The drone's main battery lead parts at a heavy two-pole plug between the battery deck and the hub. The technician pushes and pulls it by hand, so the lower half, the socket, needs a firm seat.

Datum is the deck's top face, midway between two 3.4 mm holes that lie 32 mm apart across the machine. The plug and socket meet at a point 43 mm above the deck and 2 mm behind the line of holes. Their common axis rises 30 degrees toward the rear. The socket extends 28 mm forward and down from there. It is 26 mm wide and 13 mm high, with rounded edges.

A 3.6 x 1 mm cable tie is to hold it, so that it can be changed. The stiff 6 AWG leads tug at it in flight. Only 100 a year.

The seat must slope at 30 degrees and lie 6.5 mm under the socket's axis, half its height. A sintered PA12 block gives that angle directly, without a tool or a second set-up, and it insulates.

The block is 20 mm wide and 14 mm deep, and its top is cut to the slope. It supports the rear 14 mm of the socket, next to the joint where the hand pushes.

A tunnel, 4.6 mm wide and 2 mm high, crosses the block 3 mm below the seat. The tie passes through it and round the socket 7 mm from the joint, square to the socket's axis.

The hand pushes and pulls along the slope, where a plain seat has no stop. A tie drawn to 50 N presses the socket down with 100 N; at a friction coefficient of 0.25, seat and tie together hold about 50 N, and a firm push of 80 N would slide it. So the seat runs on 14 mm down the slope, as an arm 5 mm thick, to a lip 1.5 mm high and 3 mm thick that stops the socket's lower end beneath the leads. These are about 8.5 mm thick and leave 2.25 mm over the seat, so the lip clears them by 0.75 mm. A push of 80 N bends the lip's root with under 3 MPa, which PA12 bears easily. The lip does not take the pull: to part the plug, the technician must hold the socket with the other hand.

The arm hangs 12 mm above the battery board. Once the rest is on the deck, the board must therefore go in from the front, not from above.

The foot is 40 mm long and 3 mm thick, with two holes for M3 screws. They stand far enough out for their heads to clear the block. A window 14 mm wide through the block saves mass and leaves a 3 mm leg on each side.

The part in FreeCAD (millimetres):

```python
"""Socket rest. A sloping seat for the main socket, with a tunnel for its tie and a lip at its lower end."""

import FreeCAD as App
import Part
from FreeCAD import Vector

M3_CLEAR = 3.4
PLATE_T = 2
BAR_Z = 140
GRIP_H = 8
DECK_Z = BAR_Z + GRIP_H
DECK_TOP = DECK_Z + PLATE_T
MAIN_PLUG, MAIN_PLUG_L = (26, 13), 28
MAIN_PLUG_AT, MAIN_PLUG_RISE = (0, -65, 193), 30
REST, REST_Y, REST_FOOT, REST_PITCH, REST_TIE = (20, 14), -67, (40, 3), 32, 7  # the main socket's rest
REST_ARM, REST_LIP = 5, (3, 1.5)  # the lip takes the hand's push and stays clear of the leads
TIE_W = 3.6
TIE_T = 1

seat = App.Placement(
    Vector(0, -REST_Y, -DECK_TOP) + Vector(*MAIN_PLUG_AT),
    App.Rotation(Vector(1, 0, 0), MAIN_PLUG_RISE),
) * App.Placement(Vector(0, 0, -MAIN_PLUG[1] / 2), App.Rotation())


def seat_box(length, width, height, corner):
    """A box in the seat's frame."""
    return Part.makeBox(length, width, height, corner).transformed(seat.toMatrix())


foot = Part.makeBox(REST_FOOT[0], REST[1], REST_FOOT[1], Vector(-REST_FOOT[0] / 2, -REST[1] / 2, 0))
foot = foot.makeFillet(3, [e for e in foot.Edges if e.BoundBox.ZLength > 1])
for x in (-REST_PITCH / 2, REST_PITCH / 2):
    foot = foot.cut(Part.makeCylinder(M3_CLEAR / 2, REST_FOOT[1] + 2, Vector(x, 0, -1)))

block = Part.makeBox(*REST, MAIN_PLUG_AT[2] - DECK_TOP, Vector(-REST[0] / 2, -REST[1] / 2, 0))
block = block.cut(seat_box(2 * REST[0], 100, 50, Vector(-REST[0], -50, 0)))
rest = foot.fuse(block).removeSplitter()

tunnel = seat_box(
    2 * REST[0], TIE_W + 1, 2 * TIE_T,
    Vector(-REST[0], -REST_TIE - (TIE_W + 1) / 2, -REST_FOOT[1] - 2 * TIE_T),
)
rest = rest.cut(tunnel)

window = Part.makeBox(REST[0] - 6, 2 * REST[1], 20, Vector(-(REST[0] - 6) / 2, -REST[1], REST_FOOT[1]))
window = window.makeFillet(3, [e for e in window.Edges if e.BoundBox.YLength > 1])
rest = rest.cut(window)

# after the window, which would cut the arm
arm = seat_box(
    REST[0], MAIN_PLUG_L - REST[1] + 2, REST_ARM,
    Vector(-REST[0] / 2, -MAIN_PLUG_L, -REST_ARM),
)  # runs 2 mm into the block
lip = seat_box(
    REST[0], REST_LIP[0], REST_ARM + REST_LIP[1],
    Vector(-REST[0] / 2, -MAIN_PLUG_L - REST_LIP[0], -REST_ARM),
)

result = rest.multiFuse([arm, lip]).removeSplitter()
Part.show(result)
```
